Please design the fixed axle for a carriage's track roller, 1,000 a year.

Datum is the carriage face that the roller hangs from. Against it lies a loose spacer, 2 mm thick with a 5.2 mm hole, then the roller's inner ring: 6 mm bore, 10 mm outside, 11 mm wide. Everything outside that ring turns. The axle must clamp ring and spacer to the face.

The carriage has an M5 thread right through its 13 mm of metal, with the last 1 mm countersunk. A load plate lies on the far side, so the axle must not come out there. It is fitted from the roller's side, down a 25 mm well.

The roller pushes along the axle with up to 210 N, acting 10 mm off its centre line. The air is dry and dusty, and the axle should not rust in storage.

One piece serves as journal and screw. The journal is 5.98 mm thick for the 6 mm ring. It is 9.8 mm long, shorter than the 11 mm ring, so the head clamps the ring and the journal's end never reaches the spacer.

A 3.9 mm relief, 1.6 mm long, lets the M5 thread be cut cleanly. The shank is 25.5 mm long: 13 mm of ring and spacer, then 12 mm of full engagement, ending 0.5 mm below the load plate.

The relief is the weakest section. The offset push gives 210 N × 10 mm = 2.1 N m, or about 360 MPa if the neck bore it alone. Mild steel would yield, so I use quenched and tempered 42CrMo4, which leaves room for the tightening load.

It is turned from 8 mm hexagon bar, so the 2 mm head needs no milling. At 9.2 mm over its corners, it stays on the 10 mm inner ring. Zinc plating stops rust.

The model, in build123d:

```python
"""Roller axle."""

from build123d import *

LEAD_IN = 0.5
EDGE = 0.3
ROLLER_BORE = 6
AXLE_AF, AXLE_HEAD, AXLE_PLAY, AXLE_JOURNAL, AXLE_L = 8, 2, 0.02, 9.8, 25.5
AXLE_D = ROLLER_BORE - AXLE_PLAY
AXLE_NECK_D = 3.9
AXLE_NECK_L = 1.6


def outline(corners):
    """A face from corners (x, y) or (x, y, radius)."""
    points = [c[:2] for c in corners]
    if sum(a[0] * b[1] - a[1] * b[0] for a, b in zip(points, points[1:] + points[:1])) < 0:
        points.reverse()
    with BuildSketch() as sketch:
        Polygon(*points, align=None)
        for x, y, radius in (c for c in corners if len(c) == 3):
            fillet(sketch.vertices().sort_by_distance((x, y, 0))[0], radius)
    return sketch.sketch


def turned(corners):
    """The half section (radius, z) of a round piece, ready to revolve about Z."""
    return Plane.XZ * outline(corners)


def axle_corners():
    """Half section of the axle's shank, from under its head: journal, thread relief, M5."""
    neck, thread = AXLE_JOURNAL + AXLE_NECK_L, 5 / 2
    return [(AXLE_D / 2, 0), (AXLE_D / 2, AXLE_JOURNAL - EDGE), (AXLE_D / 2 - EDGE, AXLE_JOURNAL), (AXLE_NECK_D / 2, AXLE_JOURNAL),
            (AXLE_NECK_D / 2, neck), (thread, neck), (thread, AXLE_L - LEAD_IN), (thread - LEAD_IN, AXLE_L)]


shank = turned([(0, 0), *axle_corners(), (0, AXLE_L)])
with BuildPart() as axle:
    with BuildSketch():
        RegularPolygon(AXLE_AF / 2, 6, major_radius=False)
    extrude(amount=-AXLE_HEAD)
    revolve(shank, Axis.Z)

result = axle.part
```
